A precision instrument's deck plate stands on levelling feet. This part lies under the plate, from front to rear, and passes the weight to two feet. Datum: y = 0 at its middle, z = 0 at its underside.

- The plate's underside is at z = 70. It has M5 threads, 9.6 mm deep, at y = -255, 20 and 255.
- Strips at front and rear leave 637 mm between them.
- Under four bars in five, feet with M10 studs stand at y = ±298; the fifth only stiffens the plate's edge. The studs reach z = 23. Each has a thin lock nut, 16 mm across flats, which may not hang below z = 0.
- Each foot carries up to 600 N.
- Two bars in five also hold a 3 mm floor sheet against z = 0, fixed at y = -220, 0 and 220. All five should be the same piece.
- Dry cleanroom. 200 a year.

Where it works hardest, the bar is a plain beam on two feet, so I mill it from 6061 plate, 20 mm wide and 70 mm high, and anodise it. At 636.6 mm long it drops between the strips with 0.2 mm at each end.

M5 x 40 screws come from below. Their heads are sunk 38 mm, which leaves 32 mm of bar under the head and 8 mm of thread in the plate. The middle counterbore is the weakest section: with 1200 N spread over the 596 mm between the feet, the stress there is about 10 MPa, far below the alloy's yield.

At each foot a recess 36 mm wide and 6 mm deep runs across the bar. It takes the 5 mm lock nut and is open at both sides for a spanner. The stud still has 17 mm of thread above it.

Every bar gets the three M4 threads for the floor sheet, so one piece serves all five places. All holes enter from the underside.

The part in OpenSCAD (millimetres):

```openscad
// Underframe bar.

$fn = 96;
eps = 0.01;

BASE_PLATE_Y = [-245, 422];
UNDERFRAME_H = 70;
STRIP_T = 15;
BAR_T = 20;
BAR_LENGTH = BASE_PLATE_Y[1] - BASE_PLATE_Y[0] - 2 * STRIP_T - 0.4;

FOOT_PITCH = 596;
FOOT_THREAD = 10;
FOOT_THREAD_PITCH = 1.5;
FOOT_REACH = 28;
NUT_RECESS = 6;  // the feet's lock nuts lie in the bars
NUT_RECESS_WIDTH = 36;
NUT_RECESS_RADIUS = 5.5;

// Underframe screws, ISO4762 M5x40
BAR_SCREW_YS = [-255, 20, 255];
BAR_SCREW_LENGTH = 40;
BAR_SCREW_SINK = 38;
CLEARANCE = 5.5;
COUNTERBORE = 10;

// Plate screws, ISO4762 M4x12
FLOOR_T = 3;
FLOOR_SCREW_YS = [-220, 0, 220];
FLOOR_THREAD = 4;
FLOOR_THREAD_PITCH = 0.7;
FLOOR_SCREW_LENGTH = 12;

// Clearance hole with its counterbore, entered from below.
module drill() {
    translate([0, 0, -eps])
        cylinder(d = COUNTERBORE, h = BAR_SCREW_SINK + eps);
    translate([0, 0, BAR_SCREW_SINK - eps])
        cylinder(d = CLEARANCE, h = BAR_SCREW_LENGTH + eps);
}

// Blind tapped hole, upwards, for a screw that reaches so far: the thread runs 2 pitches further, and the core hole 2 more.
module tapped(d, pitch, reach) {
    cylinder(d = d, h = reach + 2 * pitch);
    cylinder(d = d - pitch, h = reach + 4 * pitch);
}

// Recess across the bar, its edges along x rounded.
module nut_recess() {
    rotate([90, 0, 90])
        linear_extrude(BAR_T + 2 * eps, center = true)
            offset(r = NUT_RECESS_RADIUS)
                offset(delta = -NUT_RECESS_RADIUS)
                    square([NUT_RECESS_WIDTH, 2 * NUT_RECESS], center = true);
}

module bar() {
    difference() {
        translate([-BAR_T / 2, -BAR_LENGTH / 2, 0])
            cube([BAR_T, BAR_LENGTH, UNDERFRAME_H]);

        for (y = BAR_SCREW_YS)
            translate([0, y, 0])
                drill();

        for (y = [-FOOT_PITCH / 2, FOOT_PITCH / 2])
            translate([0, y, 0]) {
                tapped(FOOT_THREAD, FOOT_THREAD_PITCH, FOOT_REACH);
                nut_recess();
            }

        for (y = FLOOR_SCREW_YS)
            translate([0, y, -FLOOR_T])
                tapped(FLOOR_THREAD, FLOOR_THREAD_PITCH, FLOOR_SCREW_LENGTH);
    }
}

bar();
```
